- Closes the back and top of a shallow recess in the front of a bench machine's base, and carries the mains switch and a plug socket.
- Datum: x from the machine's middle, z from the bench, y forward from the frame's front face.
- Frame: M3 threads at x = −169, 0 and 169, z = 35. It is open behind x = ±95 to ±295, z = 44 to 136.
- Outer shell: opening 354 wide, up to z = 84. The back of its front sheet is at y = 22.2. Its 1.5 mm cheeks stand just outside the opening and end at y = 1.7, and at z = 82 on top.
- Snap-in switch: cut-out 26 × 22 at x = −141, z = 57. Snap-in socket: 26 × 14 at x = 134, z = 56.
- The base's underside is at z = 25.
- Mains is close by: exposed metal needs an M4 earth point at x = −115, y = 12, on top.
- Hand forces from switch and plug only. 300 a year.

The panel has to be a wall and a roof, so one sheet with one bend does both. I use 1.52 mm steel, laser cut, bent and powder coated; 300 a year would not pay for a press tool.

The wall lies flat on the frame and is 357 mm wide, so it runs 1.5 mm behind each cheek and leaves no open slot beside it. Above each cheek a slot 2 mm high stays open under the roof, too low for a finger. The wall is 1.52 mm thick, which leaves 0.2 mm to the cheeks' ends in bare metal.

The roof's underside is at z = 84, level with the top of the opening. It reaches 21.5 mm forward and stops 0.7 mm short of the shell's front sheet, again in bare metal. It also stiffens the upper edge, since the three screws are all along the bottom.

Three coats of powder lie in each of these two gaps, 0.06 to 0.1 mm thick, which take 0.18 to 0.3 mm, and a bent edge can be 0.3 mm out besides. That is 0.6 mm at worst, so the roof's 0.7 mm leaves 0.1 mm to spare; a 22 mm roof would have only 0.2 mm, and could push against the sheet.

The 0.2 mm at the cheeks is too small by 0.4 mm. A narrower wall would miss the cheeks but open a slot beside it, so I keep the wall and ask the shell's designer to shorten the cheeks by 0.5 mm, to end at y = 2.2. That makes 0.7 mm there too.

Both cut-outs fall over the frame's openings, so the switch and socket have room behind. The earth stud's hole is in the roof, and a 16 mm pad round it is kept free of paint.

CAD program (build123d, mm):

```python
"""Front panel. The origin is the brief's, but y runs backward here: forward is -y."""

import math
from build123d import *

def both(half, middle=0):
    return (middle - half, middle + half)


def grid(across, along):
    return [(a, b) for a in across for b in along]


COVER_T = 1.21
PANEL_T = 1.52
BEND_R = 1.6
PANEL_B = BEND_R + PANEL_T
COATED_SEAM = 0.7  # in bare metal: three coats take up to 0.3, and a bent edge can be 0.3 out
CLEAR = {3: 3.4, 4: 4.5, 5: 5.5, 6: 6.6, 8: 9.0, 10: 11.0}
BED_L = 660
FRAME_Z = (26.5, 158.5)
FLOOR_Z = FRAME_Z[0] - PANEL_T
CROSS_T = 16
BASE_Y = 371
FRAME_Y = both(BED_L / 2 + CROSS_T, BASE_Y)
PANEL_SCREWS = (-169, 0, 169)
PANEL_SCREW_Z = (35, 147)
SHELL_Y = COVER_T + 0.1
RECESS_W, RECESS_TOP = 354, 84
ROCKER_AT = (-141, 57)
SOCKET_AT = (134, 56)
ROCKER_CUT = (26, 22)
SOCKET_CUT = (26, 14)
FRONT_EARTH = (-115, -12)
WAYS = {"+x": (1, 0, 0), "-x": (-1, 0, 0), "+y": (0, 1, 0), "-y": (0, -1, 0), "+z": (0, 0, 1), "-z": (0, 0, -1)}
ADD, CUT = Mode.ADD, Mode.SUBTRACT
ORIGIN = [(0, 0)]


def on(way, level, points=ORIGIN):
    """Places on the face at that level which looks that way; a point gives the other two coordinates, in the order x, y, z."""
    k = "xyz".index(way[1])
    return [Plane((*p[:k], level, *p[k:]), x_dir=(0, 1, 0) if k == 0 else (1, 0, 0), z_dir=WAYS[way]).location for p in points]


def block(x, y, z, mode=ADD):
    with Locations((sum(x) / 2, sum(y) / 2, sum(z) / 2)):
        Box(abs(x[1] - x[0]), abs(y[1] - y[0]), abs(z[1] - z[0]), mode=mode)


def drill(places, d, depth):
    with Locations(*places):
        Cylinder(d / 2, depth, align=(Align.CENTER, Align.CENTER, Align.MAX), mode=CUT)


def sweep_across(sketch, axis, span, mode):
    """Extrudes a sketch, drawn in the other two coordinates, between two levels of an axis."""
    plane = {"x": Plane.YZ.offset(span[0]), "y": Plane.XZ.offset(-span[0]), "z": Plane.XY.offset(span[0])}[axis]
    extrude(plane * sketch, span[1] - span[0], dir=WAYS["+" + axis], mode=mode)


def pad(axis, span, size, radius, points=ORIGIN, mode=ADD):
    """Rounded rectangles, or slots where the radius is half their width, extruded along an axis."""
    with BuildSketch() as sketch:
        with Locations(*points):
            if 2 * radius >= min(size):
                SlotOverall(max(size), min(size), rotation=90 * (size[1] > size[0]))
            elif radius:
                RectangleRounded(*size, radius)
            else:
                Rectangle(*size)
    sweep_across(sketch.sketch, axis, span, mode)


def setback(t, angle):
    return (BEND_R + t) * math.tan(math.radians(angle / 2))


def flange(corner, run, rise, span, height, t, angle=90):
    """A bend and its flange. The sheet's outer face runs toward the sharp corner, and the flange rises from it by height; span lies along the bend."""
    back, outer = setback(t, angle), BEND_R + t
    centre, turn = Vector(-back, outer), math.radians(angle)
    ahead, outward = Vector(math.cos(turn), math.sin(turn)), Vector(math.sin(turn), -math.cos(turn))
    along = Vector(WAYS[run]).cross(Vector(WAYS[rise]))
    start = min(v * sum(along) for v in span)
    with BuildSketch(Plane(Vector(corner) + along * start, x_dir=WAYS[run], z_dir=along)) as section:
        with BuildLine():
            CenterArc(centre, outer, -90, angle)
            CenterArc(centre, BEND_R, -90, angle)
            Line((-back, 0), (-back, t))
            Polyline(centre + outward * outer, ahead * height, ahead * height - outward * t, centre + outward * BEND_R)
        make_face()
    extrude(section.sketch, abs(span[1] - span[0]), dir=along)


with BuildPart() as panel:
    face, half, top = (-PANEL_T, 0), RECESS_W / 2 + PANEL_T, RECESS_TOP + PANEL_T
    block(both(half), face, (FLOOR_Z, top - PANEL_B))
    flange((0, 0, top), "+z", "-y", both(half), FRAME_Y[0] - SHELL_Y - PANEL_T - COATED_SEAM, PANEL_T)  # roofs the recess
    drill(on("+y", 0, grid(PANEL_SCREWS, PANEL_SCREW_Z[:1])), CLEAR[3], PANEL_T)
    drill(on("+z", top, [FRONT_EARTH]), 4, PANEL_T)
    pad("y", face, ROCKER_CUT, 0.5, [ROCKER_AT], CUT)
    pad("y", face, SOCKET_CUT, 0.5, [SOCKET_AT], CUT)

result = panel.part
```
